Upper half of a flight controller's case. z = 0 is the split, level with the circuit board's top; the case is 44 mm in x and 60 mm in y, centred.

The lower half has a lip 0.8 mm high and 0.7 mm thick, its outer face 0.9 mm inside the case's outside. Four 2.2 mm tapping screws come up at (±15, ±15) and reach z = 5; they must also clamp the board. Sockets 4.25 mm high have their mouths flush with the walls: one 10.75 mm wide at x = -2 in the -y wall, one 5.75 mm wide at x = -10 in the +y wall. A USB plug enters the +x wall at y = 0 and needs an opening 11 mm wide, from 2.6 mm below the split, in the lower half, to 5 mm above it. A status lamp sits at (13.5, -24.5). There is 24 mm of room overhead. 500 a year, for years.

With a fixed shape and several years' run, a two-part mould pays, so the lid is ABS with 1.6 mm walls and 1 degree of draft. It is 7 mm high, which clears the sockets and gives the screws their depth.

All three wall windows are open at the split, so the mould needs no slides. Their sides lean 3 degrees, so the mould's halves close on a slope without scraping. The socket windows are 0.4 mm wider than the sockets.

Four 4.6 mm bosses come down to z = 0 and press on the board. Their 1.7 mm pilot holes are 5.8 mm deep, 0.8 mm past the screws' tips, and leave 1.2 mm of roof. A 0.5 mm radius eases each boss into the roof. The rebate inside the rim gives the lip 0.1 mm of play and leaves 0.8 mm of outer wall. A 4 mm hole shows the lamp.

The model, in build123d:

```python
"""Case lid."""

import math
from build123d import *

SELF_TAP_PILOT = 1.7
DRAFT = 1
BOSS_ROUND = 0.5
SHUT_OFF = 3  # the lean of a window's sides, along which the mould's halves meet
LIP_T, LIP_H, LIP_PLAY, LIP_TAPER = 0.7, 0.8, 0.1, 10  # locates the case's halves on each other
CASE = (44, 60)
CASE_WALL = 1.6
CASE_ROUND = 2
CASE_LID_H = 7
CASE_SCREWS = [(i * 15, j * 15) for i in (-1, 1) for j in (-1, 1)]
CASE_BOSS_D = 4.6
CASE_PILOT_DEPTH = 5.8
CASE_HOLE_D, CASE_HOLE_AT = 4, (13.5, -24.5)
GH_PITCH = 1.25
GH_H = 4.25
GH_FACE_Y = -CASE[1] / 2  # the mouths lie in the case's faces, so every latch is outside
FC_PORTS = {"Power": (-2, 1), "Motor": (1.4, -1), "Puck": (13, -1), "Radio": (-9, -1)}  # x, side of the board
BUZZER_PORT = (-10, -GH_FACE_Y)
USB_Y = 0
USB_WINDOW = (11, 5)
UP = (Align.CENTER, Align.CENTER, Align.MIN)
TAN_DRAFT = math.tan(math.radians(DRAFT))
TAN_SHUT_OFF = math.tan(math.radians(SHUT_OFF))


def section(points):
    """A half section (radius, height) to revolve about z."""
    with BuildSketch(Plane.XZ) as sketch:
        with BuildLine():
            Polyline(*points, close=True)
        make_face()
    return sketch.sketch


def boss(d, z0, z1):
    """A post of diameter d at its free end z0, drafted toward its root z1."""
    with BuildPart() as part:
        revolve(section([(0, z0), (d / 2, z0), (d / 2 + abs(z1 - z0) * TAN_DRAFT, z1), (0, z1)]), Axis.Z)
    return part.part


def boss_roots(part, z):
    """The circles in which bosses meet a flat floor at that height."""
    return part.edges().filter_by_position(Axis.Z, z - 0.01, z + 0.01).filter_by(lambda edge: edge.is_closed and edge.length > 2 * math.pi * SELF_TAP_PILOT)


def pilot(depth):
    """The cored hole for a tapping screw, up from z = 0."""
    with BuildPart() as hole:
        Cone(SELF_TAP_PILOT / 2 + depth * TAN_DRAFT / 3, SELF_TAP_PILOT / 2 - depth * TAN_DRAFT / 3, depth, align=UP)
    return hole.part


def gh_width(pins):
    return GH_PITCH * (pins - 1) + 4.5


def case_body(inset, height):
    """Half of the controller's case from its split at z = 0, drafted toward its floor."""
    with BuildPart() as part:
        with BuildSketch():
            RectangleRounded(CASE[0] - 2 * inset, CASE[1] - 2 * inset, max(CASE_ROUND - inset, 1))
        extrude(amount=math.copysign(abs(height) - inset, height), taper=DRAFT)
        fillet(part.faces().sort_by(Axis.Z)[-1 if height > 0 else 0].edges(), 0.6)
    return part.part


def notch(at, turn, width, height):
    """A window in a wall that faces -y before it is turned, open toward the split."""
    lean = abs(height) * TAN_SHUT_OFF
    with BuildPart() as part:
        with BuildSketch(Plane.XZ):
            with BuildLine():
                Polyline((-width / 2 - lean, 0), (width / 2 + lean, 0), (width / 2, height), (-width / 2, height), close=True)
            make_face()
        extrude(amount=CASE_WALL + 0.6, both=True)
    return Pos(*at) * Rot(0, 0, turn) * part.part


def lid_windows():
    return [notch((FC_PORTS["Power"][0], -CASE[1] / 2), 0, gh_width(6) + 0.4, GH_H + 0.3), notch((BUZZER_PORT[0], CASE[1] / 2), 0, gh_width(2) + 0.4, GH_H + 0.3), notch((CASE[0] / 2, USB_Y), 90, *USB_WINDOW)]


def case_lip(play):
    """All that lies inside the outer face of the base's lip; with play, the lid's rebate."""
    inset = CASE_WALL - LIP_T - play
    with BuildPart() as lip:
        with BuildSketch():
            RectangleRounded(CASE[0] - 2 * inset, CASE[1] - 2 * inset, CASE_ROUND - inset)
        extrude(amount=LIP_H + play, taper=LIP_TAPER)
    return lip.part


with BuildPart() as lid:
    add(case_body(0, CASE_LID_H))
    add(case_body(CASE_WALL, CASE_LID_H), mode=Mode.SUBTRACT)
    add(case_lip(LIP_PLAY), mode=Mode.SUBTRACT)
    add(lid_windows(), mode=Mode.SUBTRACT)
    with Locations(*CASE_SCREWS):
        add(boss(CASE_BOSS_D, 0, CASE_LID_H - 1))
        add(pilot(CASE_PILOT_DEPTH), mode=Mode.SUBTRACT)
    fillet(boss_roots(lid, CASE_LID_H - CASE_WALL), BOSS_ROUND)
    with Locations(CASE_HOLE_AT):  # over the status lamp
        Hole(CASE_HOLE_D / 2)

result = lid.part
```
